A 370 g battery, 138 mm long and 44 mm wide, lies on a 1.5 mm thick tray in a hand-launched airplane, and needs something behind it that keeps it from sliding aft when the airplane is thrown at about 5 g (18 N). The tray has a slot of 16.1 x 1.6 mm across its centre line, with its middle 3.75 mm behind the pack's rear face, and strap slots begin 22 mm to each side of the centre line. The pack is let down by swinging it about an axis 99.5 mm above the tray, straight over its front face, and must pass the stop on its way; 5,000 are needed a year.

How high the stop may be follows from the swing. Near the tray, the pack's lower rear edge moves aft by 99.5 / 138 = 0.72 mm for each millimetre that it is raised. The stop's face stands 3 mm behind the pack, so at 4 mm height the edge is less than 2.9 mm aft and just passes. I make it 4 mm high.

It is cut by laser from 1.5 mm plywood, like a small upright with a tenon of 16 x 1.5 mm that is glued into the tray's slot. With all 18 N at the top edge, the moment at the tenon is 72 N·mm over a section modulus of 6 mm³, or 12 MPa, which plywood carries. The upright is 36 mm wide, so it bears on most of the pack's width and ends 4 mm short of the strap slots on each side.

The model, in CadQuery:

```python
"""Battery stop."""

import cadquery as cq

TRAY_T = 1.5
STOP_HEIGHT = 4
TENON = 16
BATTERY = (44, 138, 31)


# An upright's outline with its tenon into the tray; Y is up from the tray.
result = (
    cq.Workplane("XY")
    .rect(BATTERY[0] - 8, STOP_HEIGHT)
    .extrude(TRAY_T)
    .translate((0, STOP_HEIGHT / 2, 0))
    .union(
        cq.Workplane("XY")
        .center(0, -TRAY_T / 2)
        .rect(TENON, TRAY_T)
        .extrude(TRAY_T)
    )
)
```
